- Carries the flight electronics in a foam airplane, behind the battery.
- Datum: x from the centre line, y aft from the nose tip, z up.
- It rests on four foam legs with tops at z = 47.9: at y = 233 and 294, each from x = 10 to 22 on both sides, 3.4 mm thick.
- Board stack centred at y = 256, about 30 g: hole square 30.5 mm for M3, screwed from below. Some owners' boards have a 20 mm square for M2.
- Video transmitter, 27 × 27 mm, centred at y = 302; some have a 20 mm square for M2.
- A 6 mm tube crosses below at y = 268, z = 42.
- Room: 70 mm wide, y = 227 to 325.
- Hard landings of 30 g.
- 6,000 a year, with no money for a mould.

Flat, light and without a mould: that is laser-cut plywood, 2 mm thick. It also glues well to foam.

The plate is 44 × 87 mm with 3 mm corners. Its width ends flush with the outer edges of the legs, and it runs from y = 229 to 316, over both pairs.

The stack gets four 3.2 mm holes on the 30.5 mm square, and 2.2 mm holes on a 20 mm square inside it. A second 20 mm square serves the transmitter. Its front holes lie at the edge of the rear legs, so tape is the easier way to hold that unit.

There are two 12 mm holes, and a 34 × 11 mm window between the stations. The window is the weakest section, with 10 mm of wood left. In a 30 g landing the stack presses with 9 N, which puts about 59 N mm there: 59 / 6.7 mm³ = 9 MPa, well within plywood.

The model, in CadQuery:

```python
"""Controller plate. x and y are the airplane's; z = 0 is the plate's underside, which lies at z = 48 in the airplane."""

import cadquery as cq

PLY = 2
PLATE = (22, 229, 316)  # half width, from, to
STACK_Y, STACK_HOLES, SMALL_HOLES = 256, 30.5, 20  # the standard hole squares of flight controllers, for M3 and M2
VTX_Y = 302

half, front, back = PLATE
plate = (
    cq.Workplane("XY", origin=(0, (front + back) / 2, 0))
    .box(2 * half, back - front, PLY, centered=(True, True, False))
    .edges("|Z")
    .fillet(3)
)

plate = (
    plate.faces(">Z")
    .workplane(origin=(0, STACK_Y, PLY))
    .rarray(STACK_HOLES, STACK_HOLES, 2, 2)
    .hole(2 * 1.6)
)
for y in (STACK_Y, VTX_Y):
    plate = (
        plate.faces(">Z")
        .workplane(origin=(0, y, PLY))
        .rarray(SMALL_HOLES, SMALL_HOLES, 2, 2)
        .hole(2 * 1.1)
        .faces(">Z")
        .workplane(origin=(0, y, PLY))
        .hole(2 * 6)
    )

window = (
    cq.Workplane("XY", origin=(0, (STACK_Y + VTX_Y) / 2 + 3, 0))
    .box(34, 11, PLY, centered=(True, True, False))
    .edges("|Z")
    .fillet(3)
)

result = plate.cut(window)
```
